It keeps a toy submarine's receiver dry at 0.9 m, in a flooded hull. Heights run toward the belly from the box's deck face; x aft and y port from the common middle of tray and board; mm.

- It closes for life on a tray rim at height 21: 72.6 × 42 outside, corners 4, wall 1.3.
- Board: 63 × 33, deck face at 11.6. Forward of x −14 it bears low parts only, but for two sockets, 6 high, at (−28, ±5.3).
- Fingers must reach these sockets from outside. Later a cover closes on them at height 7.2; its oval mouth has radius 5.5 about both points.
- Switch tip: (13, 0), height −0.9. A 4.2 plunger with a 6.6 × 1.5 head rests 0.7 short of it, sealed by a 4 × 1.5 O-ring under a ring of 10.1 bore.
- Aerial seal at (28, 0): bore 4, 5 deep.
- Hull forks at x ±20, 10 wide, take a flange between their prongs, which leave heights 19.4 to 22.9 free. The prongs are 1.2 thick; those on the deck side reach in to y ±20.3, those on the belly side to ±21.3.
- 100,000 a year.

So many seats in one shell call for an ABS moulding, which also takes cement. Walls are about 1.4 mm and the floor 1.5 mm. At 0.9 m the water presses with 8.8 kPa; over a 37 mm span that gives roughly 0.5 × 0.0088 × 37² / 1.5² = 3 MPa.

Forward of x −14 the box steps up to height 7.2, so the sockets stand out through an oval window where fingers can plug them. The window's rim, 1.5 mm high, locates the later cover.

The flange has a tongue inside and a lip outside; the tray's rim stands in the trough of cement between them. Small lugs under the flange fit between the hull's forks and fix the box lengthwise.

A 10 mm collar under the switch carries the O-ring's seat and guides the plunger, and a shoulder in it stops the plunger's head. The aerial's collar stands inside the box.

CAD program (build123d, mm):

```python
"""Dry box. Its deck face, the brief's height 0, lies at Z = 47; Z runs toward the belly."""

import math
from build123d import *

WALL = 1.5
DRAFT = math.tan(math.radians(0.6))  # ribs, bosses and bores
PLAY = 0.1
RIB_T = 1.2
TRAY_L = 72.8
TRAY_W = 42.2
TRAY_R = 4
TRAY_WALL = 1.3
SEAM_Z = 68
BOX_Z, BOX_FLANGE_L, BOX_FLANGE_W, BOX_TONGUE, BOX_LIP, FORK_X, FORK_W = 47, 75, 44.6, 2, 1.8, 20, 10
BOARD_T = 1.6
BOARD_Z = 60.2
GLAND_X = -28
GLAND_Y = 5.3
ANTENNA_X = 28
ANTENNA_BUNG_R = 2
BUNG_L = 5
STEP_X, STEP_Z = -14, 54.2  # the box is shallow over the board's low parts, and the motors' sockets stand out of it
WINDOW_R = 4.4
WINDOW_RIM_T = 1
WINDOW_RIM_H = 1.5
SWITCH_X = 13
SWITCH_OUT = 12.5
PLUNGER_R = 2.1
PLUNGER_HEAD_R = 3.3
COLLAR_R = 5
PLUNGER_GAP = 0.7  # to the switch's stem: more than board, switch, posts and box stray together
SCAR_ROOM = 0.55  # round the sliding rims that carry a gate's scar
PLUNGER_SEAT_R = 3.3
PLUNGER_GROOVE = 1.9
SWITCH_TIP_Z = BOARD_Z - BOARD_T - SWITCH_OUT
SUB = Mode.SUBTRACT


def outline(points, plane=Plane.XY):
    """A face through corners (u, v), or (u, v, radius) where they are round."""
    face = Face(Wire.make_polygon([(p[0], p[1], 0) for p in points]))
    for u, v, radius in (p for p in points if len(p) > 2):
        face = face.fillet_2d(radius, [face.vertices().sort_by_distance((u, v, 0))[0]])
    return plane * (face if face.normal_at().Z > 0 else -face)


def oblong(length, width, radius, z):
    """A rectangle with round corners about the Z axis."""
    return outline([(sx * length / 2, sy * width / 2, radius) for sx, sy in ((1, 1), (-1, 1), (-1, -1), (1, -1))], Plane.XY.offset(z))


def rod(start, end, radius, grow=0.0):
    """A round bar from start to end, whose radius grows by this much a millimetre."""
    way = Vector(end) - Vector(start)
    plane = Plane(start, z_dir=way)
    return Solid.make_cone(radius, radius + grow * way.length, way.length, plane) if grow else Solid.make_cylinder(radius, way.length, plane)


BOX_L, BOX_W = TRAY_L - 2.4, TRAY_W - 2.4


def box_step(wall=0.0):
    """What the box lacks at its bow end; with a wall, what its room lacks."""
    profile = [(-BOX_L, BOX_Z - 1), (STEP_X + wall + 0.2, BOX_Z - 1), (STEP_X + wall, STEP_Z + wall, 0.8 + wall), (-BOX_L, STEP_Z + wall)]
    return Solid.extrude(outline(profile, Plane.XZ.offset(-BOX_W)), (0, -2 * BOX_W, 0))


def round_sockets(radius, z):
    """An oval that runs round both motor sockets at this radius."""
    with BuildSketch(Plane.XY.offset(z)) as oval, Locations((GLAND_X, 0)):
        SlotCenterToCenter(2 * GLAND_Y, 2 * radius, rotation=90)
    return oval.sketch


def seal_bore(x, y, radius, length):
    bore = [(0, BOX_Z), (radius + 0.4, BOX_Z), (radius + DRAFT * length, BOX_Z + 0.5), (radius, BOX_Z + length), (0, BOX_Z + length)]
    return Solid.revolve(outline(bore, Plane.XZ), 360, Axis.Z).translate((x, y, 0))


HEAD_Z = SWITCH_TIP_Z - PLUNGER_GAP - WALL  # the seat of the plunger's head
RING_SEAT_Z = HEAD_Z - 1.2
COLLAR_Z = RING_SEAT_Z - PLUNGER_GROOVE

with BuildPart() as part:
    loft([oblong(BOX_L - 0.6, BOX_W - 0.6, TRAY_R, BOX_Z), oblong(BOX_L, BOX_W, TRAY_R, SEAM_Z - WALL)])
    add(box_step(), mode=SUB)
    # a trough of cement between tongue and lip, in which the tray's rim stands
    extrude(oblong(BOX_FLANGE_L, BOX_FLANGE_W, TRAY_R + 1, SEAM_Z - WALL), WALL + BOX_LIP)
    extrude(oblong(TRAY_L, TRAY_W, TRAY_R + PLAY, SEAM_Z), BOX_LIP, taper=-2, mode=SUB)
    extrude(oblong(TRAY_L - 0.4 - 2 * TRAY_WALL, TRAY_W - 0.4 - 2 * TRAY_WALL, TRAY_R - 1, SEAM_Z), BOX_TONGUE, taper=2)
    with BuildPart(mode=SUB):
        loft([oblong(BOX_L - 3.4, BOX_W - 3.4, TRAY_R - 1.5, BOX_Z + WALL), oblong(BOX_L - 2.7, BOX_W - 2.7, TRAY_R - 1.5, SEAM_Z + BOX_TONGUE)])
        add(box_step(WALL), mode=SUB)
    with BuildSketch(Plane.XY.offset(SEAM_Z - WALL)), GridLocations(2 * (FORK_X - FORK_W / 2 - 2 * PLAY) - RIB_T, BOX_FLANGE_W - 3, 2, 2):  # lugs between the shells' forks
        Rectangle(RIB_T, 3)
    extrude(amount=-2)
    # the sockets' window, whose rim locates the plug cover, and the collar of the antenna's seal
    extrude(round_sockets(WINDOW_R + WINDOW_RIM_T, STEP_Z), -WINDOW_RIM_H, taper=1)
    extrude(round_sockets(WINDOW_R, STEP_Z + WALL), -WALL - WINDOW_RIM_H, taper=-0.6, mode=SUB)
    add(rod((ANTENNA_X, 0, BOX_Z + BUNG_L), (ANTENNA_X, 0, BOX_Z + 1), ANTENNA_BUNG_R + RIB_T, DRAFT))
    add(seal_bore(ANTENNA_X, 0, ANTENNA_BUNG_R, BUNG_L), mode=SUB)
    # gland of the switch's plunger
    add(rod((SWITCH_X, 0, COLLAR_Z), (SWITCH_X, 0, BOX_Z), COLLAR_R, DRAFT))
    gland = [(0, COLLAR_Z), (PLUNGER_SEAT_R + 0.3, COLLAR_Z), (PLUNGER_SEAT_R, COLLAR_Z + 0.3), (PLUNGER_SEAT_R, RING_SEAT_Z), (PLUNGER_R + PLAY, RING_SEAT_Z),
             (PLUNGER_R + PLAY, HEAD_Z), (PLUNGER_HEAD_R + SCAR_ROOM, HEAD_Z), (PLUNGER_HEAD_R + SCAR_ROOM + PLAY, BOX_Z + WALL), (0, BOX_Z + WALL)]
    revolve(outline([(SWITCH_X + r, z) for r, z in gland], Plane.XZ), Axis((SWITCH_X, 0, 0), (0, 0, 1)), mode=SUB)

result = part.part
```
